Two equal spacers hold a gripper's manifold 37 mm below the bridge that hangs on the robot. I need the spacer. The datum is the gripper's centre, and the two sit at +x and −x, turned by 180°.

Four M5 screws pass down through each from the bridge into the manifold, at x = 35 and 51, y = ±20 mm. Under their sunk heads the bridge is 3 mm thick. Between the two spacers, screw heads under the bridge reach out to x = 17. Vacuum ejectors stand along both sides, from y = ±44 outward. The manifold ends at x = 112.

A carton pulls on the manifold with 210 N, downward or sideways. All weight counts against the payload. The spacers are in plain sight and get knocked. We use 800 a year.

The load is small, so weight and a steady seat decide. Acetal is about half as heavy as aluminium: roughly 0.31 kg a block, against 0.6 kg. It takes knocks and needs no paint, as the blue goes right through.

Each block is 74 × 84 × 37 mm. The 84 mm leaves 2 mm to the ejector on either side. In x it runs from 18 to 92, just clear of the screw heads between the blocks. This wide foot keeps the manifold from rocking under a sideways pull. It does not spread the screws' clamping force, which stays close round each hole. At the usual 5.5 N m an M5 screw pulls with about 5.5 kN. Its 8.5 mm head and the 3 mm of bridge under it widen that to a ring of some 14.5 mm, or 140 mm² of plastic: 39 MPa, under which acetal creeps and the screws go slack. So they are tightened to 1.5 N m only, with threadlocker. That gives 1.5 kN and 11 MPa. It is still ample: the 210 N sideways acts at the suction cups' lips, some 100 mm below the bridge, and so tips the gripper with 21 N m. Two rows of four screws, 40 mm apart, take that at some 130 N a screw.

The four holes are plain Ø5.5, right through. The screws clamp bridge, block and manifold together, and no thread has to hold in plastic. They lie 12 mm off the block's middle, toward the gripper's centre.

The corners have 15 mm radii. At 800 a year the blocks are simply milled and drilled from plate.

The model, in build123d:

```python
"""Gripper block. The origin is the middle of its underside, which sits on the manifold at x = 55 from the gripper's centre; that centre lies toward -x."""

from build123d import *

CLEAR = {3: 3.4, 4: 4.5, 5: 5.5, 6: 6.6, 8: 9, 10: 11, 16: 17.5}
BLOCK = (74, 84, 37)
BLOCK_CORNER = 15
BLOCK_SCREWS = (16, 40)
BLOCK_SCREW_X = -12
DOWN = (Align.CENTER, Align.CENTER, Align.MAX)


def grid(dx, dy, nx, ny, z=0):
    return [Pos((i - (nx - 1) / 2) * dx, (k - (ny - 1) / 2) * dy, z) for i in range(nx) for k in range(ny)]


def drill(places, d, depth, above=0):
    """Holes down the z of each place; on a curved face they start a little above it."""
    with Locations(*[p * Pos(0, 0, above) for p in places]):
        Cylinder(d / 2, depth + above, align=DOWN, mode=Mode.SUBTRACT)


BLOCK_HOLES = [Pos(BLOCK_SCREW_X, 0, 0) * p for p in grid(*BLOCK_SCREWS, 2, 2)]


def at_height(places, z):
    return [Pos(0, 0, z) * (p if isinstance(p, Location) else Pos(*p)) for p in places]


with BuildPart() as block:
    with BuildSketch():
        RectangleRounded(*BLOCK[:2], BLOCK_CORNER)
    extrude(amount=BLOCK[2])
    drill(at_height(BLOCK_HOLES, BLOCK[2]), CLEAR[5], BLOCK[2])

result = block.part
```
